- An angle encoder rides on the end of a steering shaft. This part stops the encoder's body from turning with it.
- Datum: the shaft's axis, on the encoder's back face.
- Encoder: 30 mm across, with two M3 threads in its back at (0, 11) and (0, −11).
- Fixed anchor: an M3 thread at (66, 31), its face level with the encoder's back.
- Free height behind that level: 4 mm, screw heads included.
- The shaft may run out by 0.1 mm and float a little along its axis. The encoder's small bearings should feel less than 1 N from this.
- The only torque is the encoder's own drag and its cable.
- Closed gear case, with grease.
- 40 a year.

The part must be stiff against turning and soft in other directions. A flat spring does this: a 10 mm wide strip across the encoder's back, and from its end a link 2 mm wide that runs to the anchor.

The link passes 31 mm from the axis, so it resists turning by pull or push along its length. Its free length is about 57 mm. Sideways in the sheet's plane it gives 12EI/L³ = 12 × 193,000 × 0.33/57³, about 4 N/mm, so 0.1 mm of run-out across the link bends it with 0.4 N. The bearings feel more, as the body is free to turn on them and the link must also pull or push to hold it. With 4.2 N/mm across the link, 6.0 along it and 4.5 that couples the two, the worst direction, slantwise toward the link's middle, has 5.1 + √(0.9² + 4.5²) = 9.7 N/mm. At 0.1 mm that is 0.97 N, so the link keeps within the 1 N, but with almost nothing to spare. Along the shaft it is far softer, as the sheet is only 0.5 mm thick. Run-out along the link turns the body slightly, by 0.1/31 rad or 0.2°. I accept that error.

Stainless sheet is springy enough and doesn't rust. The laser cuts outline and holes in one go, and the part stays flat. With button heads it needs about 2.2 of the 4 mm.

The part in CadQuery (millimetres):

```python
"""Encoder tether. The encoder rides on its own shaft. This link only keeps its body from turning. It gives way across the axis with at most 10 N a millimetre, and along it far more easily.
The encoder's back lies on the upper face, z = 0.5; the screw heads lie on z = 0."""

import cadquery as cq

CLEAR = {3: 3.4, 4: 4.5, 5: 5.5, 6: 6.6, 8: 9, 10: 11}

ENCODER_D = 30
ENCODER_PCD = 22
TETHER_T = 0.5
TETHER_LINK = 2
TETHER_AT = (66, 31)

x, y = TETHER_AT
link = (
    cq.Workplane("XY")
    .polyline([
        (-5, -ENCODER_D / 2),
        (5, -ENCODER_D / 2),
        (5, y - TETHER_LINK / 2),
        (x, y - TETHER_LINK / 2),
        (x, y + TETHER_LINK / 2),
        (-5, y + TETHER_LINK / 2),
    ])
    .close()
    .extrude(TETHER_T)
    .edges("|Z and (<X or <Y)")
    .fillet(3)
    .edges("|Z")
    .edges(cq.selectors.NearestToPointSelector((5, y - TETHER_LINK / 2, TETHER_T / 2)))
    .fillet(2)
)
eye = cq.Workplane("XY").center(x, y).circle(4).extrude(TETHER_T)

result = (
    link.union(eye)
    .faces(">Z")
    .workplane(origin=(0, 0, 0))
    .pushPoints([(0, ENCODER_PCD / 2), (0, -ENCODER_PCD / 2), TETHER_AT])
    .hole(CLEAR[3])
)
```
